- Lower rear cover of an indoor robot. A rubber safety edge (z 48 to 62) and a light strip (z 81 to 91) are stuck round its outside.
- Datum: robot centre on the floor; y rearward.
- Floor plate: edges at x ±199 and y 249, underside at z 44, M4 threads at (0, 240) and (±190, 130). The screws have toothed flanges, which bite through the coat and earth the cover.
- Upper cover overlaps outside: inner faces at x ±203.5 and y 253.5, corner radius 98.5, lower edge at z 99 behind, and along the sides as far forward as y 25. From there a tail slants down and back to the screws at y 55.
- Side rails, front cover and upper cover are screwed on here, M4, at y 55, z 58 on each side.
- Door above: M4 screws at x ±95, z 105.5.
- A spacer washer, 12 across and 1 mm thick, is stuck on the outside round each of these four M4 points, and keeps the covers apart.
- Behind the door a key must reach screws at x ±75, z 111.
- Leads of edge and strip pass at x 75, z 55 and x -75, z 86.
- Knocks from crawling speed; wiped daily. 200 a year.

The skirt has 4.5 mm between floor plate and upper cover. A 1.5 mm DC01 sheet fits, with 2 mm inside and 1 mm outside, and gives the rubber edge a smooth steel backing. It is laser-cut flat, its edges are brushed, the tabs are bent, and the two corners are rolled. Powder coat finishes it.

It runs from z 45.5 to 113, so the upper cover laps it by 14 mm. Three tabs, 44 wide, turn in under the floor plate and take one screw each from below. These three do not show from the side.

A 1.5 mm sheet is too thin to thread, so the four M4 points are 5.4 mm holes for clinch nuts. An M4 clinch nut needs 6.9 mm from its centre to the edge of the sheet, or the edge may bulge. The top edge at z 113 gives the two for the door 7.5 mm; at z 112 they would have 6.5 mm, 0.4 mm too little. A notch 172 wide drops the top edge to z 104 behind the door, 7 mm below the screws that the key must reach. Two 7 mm holes pass the leads, with room for grommets.

The model, in FreeCAD:

```python
"""Rear skirt."""

import FreeCAD as App
import Part
from FreeCAD import Vector
from math import sqrt

BODY_W, BODY_L, CORNER_R = 410, 510, 100
SIDE_X, END_Y = BODY_W / 2, BODY_L / 2
SKIN = 1.5  # sheet of the covers
EDGE_BREAK = 0.3  # sheets too large to tumble are brushed, which breaks their cut edges
LAP_GAP = 1
OUTER, INNER = SKIN + LAP_GAP, -SKIN - LAP_GAP  # from the outer face of the belt, which is the upper cover: the front skirt; the rear skirt
BELT_HEM = 99
REAR_SKIRT_TOP = 113  # 7.5 above the door's clinch nuts, which need 6.9 to an edge
LAP = 14  # the skirt's sides start this far in front of y 25, where the upper cover's z 99 edge ends
EDGE_Z = 48
EDGE_H = 14
RAIL_H = 20
RAIL_SCREW_YS = (-105, 55)
RAIL_SEAT = 6
RAIL_Z = EDGE_Z + RAIL_H / 2
STRIP_Z = 81
STRIP_H = 10
BELT_TAIL = [(25, BELT_HEM), (72, 62)]
FLOOR_Z = 44
SKIRT_Z0 = FLOOR_Z + SKIN
CLAMP_SCREW = (75, 111)
SKIRT_SCREW_IN, SKIRT_TAB_W, SKIRT_TAB_Y = 15, 44, 130
DOOR_GAP = 172
DOOR_SCREW_X = 95
DOOR_SCREW_ZS = (105.5, 265)
X = Vector(1, 0, 0)
Y = Vector(0, 1, 0)
Z = Vector(0, 0, 1)
STRIP_LEADS = {"rear edge": Vector(75, END_Y + INNER, EDGE_Z + EDGE_H / 2),
               "strip": Vector(-75, END_Y + INNER, STRIP_Z + STRIP_H / 2)}  # where the strips' leads pass the skirts
SKIRT_LEAD_HOLE = 7
CLEAR = {3: 3.4, 4: 4.5, 5: 5.5, 6: 6.6, 8: 9}
CLINCH_HOLE = 5.4

SIDES = (1, -1)  # left, right
SKIRT_X = SIDE_X + OUTER
REAR_RAIL_SCREWS = [Vector(s * (SKIRT_X + RAIL_SEAT), RAIL_SCREW_YS[1], RAIL_Z) for s in SIDES]
LOW_DOOR_SCREWS = [Vector(s * DOOR_SCREW_X, END_Y + SKIN, DOOR_SCREW_ZS[0]) for s in SIDES]

# Where the skirt's three tabs turn under the floor plate; x points inward.
SKIRT_TABS = [App.Placement(Vector(0, END_Y, FLOOR_Z), App.Rotation(Z, -90)),
              App.Placement(Vector(SIDE_X, SKIRT_TAB_Y, FLOOR_Z), App.Rotation(Z, 180)),
              App.Placement(Vector(-SIDE_X, SKIRT_TAB_Y, FLOOR_Z), App.Rotation(Z, 0))]
SKIRT_SCREWS = [tab.multVec(Vector(SKIRT_SCREW_IN, 0, -SKIN)) for tab in SKIRT_TABS]


def block(out):
    """The rear of the base at the skirt's height, so far outside the white belt."""
    y0 = BELT_TAIL[0][0] - LAP
    x, y = SIDE_X + out, END_Y + out
    box = Part.makeBox(2 * x, y - y0, REAR_SKIRT_TOP - SKIRT_Z0, Vector(-x, y0, SKIRT_Z0))
    corners = [e for e in box.Edges if e.BoundBox.ZLength > 1 and e.CenterOfMass.y > y - 1]
    return box.makeFillet(CORNER_R + out, corners)


def tab(x, top, end, width, t):
    """A folded tab: its section lies in x and z, its width along y; the inside radius is one thickness."""
    def p(px, pz):
        return Vector(px, -width / 2, pz)

    cx, cz = x + 2 * t, t  # centre of the bend
    k = sqrt(0.5)
    section = Part.Wire([
        Part.LineSegment(p(x, top), p(x, cz)).toShape(),
        Part.Arc(p(x, cz), p(cx - 2 * t * k, cz - 2 * t * k), p(cx, -t)).toShape(),
        Part.LineSegment(p(cx, -t), p(end, -t)).toShape(),
        Part.LineSegment(p(end, -t), p(end, 0)).toShape(),
        Part.LineSegment(p(end, 0), p(cx, 0)).toShape(),
        Part.Arc(p(cx, 0), p(cx - t * k, cz - t * k), p(x + t, cz)).toShape(),
        Part.LineSegment(p(x + t, cz), p(x + t, top)).toShape(),
        Part.LineSegment(p(x + t, top), p(x, top)).toShape(),
    ])
    return Part.Face(section).extrude(Vector(0, width, 0))


def holes(sheet, points, axis, d, depth=10):
    """Drills the sheet, so deep to both sides of the points."""
    drills = [Part.makeCylinder(d / 2, 2 * depth, point - axis * depth, axis) for point in points]
    return sheet.cut(drills)


def break_edges(sheet, t, size):
    """Breaks a sheet's cut edges on both faces."""
    cuts, rims = [], []
    for face in sheet.Faces:
        is_cut = 2 * face.Area < t * sum(edge.Length for edge in face.Edges)
        (cuts if is_cut else rims).extend(face.Edges)
    return sheet.makeChamfer(size, [edge for edge in cuts if any(edge.isSame(rim) for rim in rims)])


skirt = block(INNER).cut(block(INNER - SKIN))
# behind the door, a key reaches the battery clamp
skirt = skirt.cut(Part.makeBox(DOOR_GAP, 10, 20, Vector(-DOOR_GAP / 2, END_Y - 5, CLAMP_SCREW[1] - 7)))
skirt = break_edges(skirt, SKIN, EDGE_BREAK)

foot = break_edges(tab(-INNER, 10, SKIRT_SCREW_IN + 8, SKIRT_TAB_W, SKIN), SKIN, EDGE_BREAK)
skirt = skirt.multiFuse([foot.transformed(place.toMatrix()) for place in SKIRT_TABS]).removeSplitter()

skirt = holes(skirt, SKIRT_SCREWS, Z, CLEAR[4], 3)
skirt = holes(skirt, LOW_DOOR_SCREWS, Y, CLINCH_HOLE, 14)
skirt = holes(skirt, REAR_RAIL_SCREWS, X, CLINCH_HOLE, 14)
skirt = holes(skirt, [STRIP_LEADS["rear edge"], STRIP_LEADS["strip"]], Y, SKIRT_LEAD_HOLE)

result = skirt
Part.show(result)
```
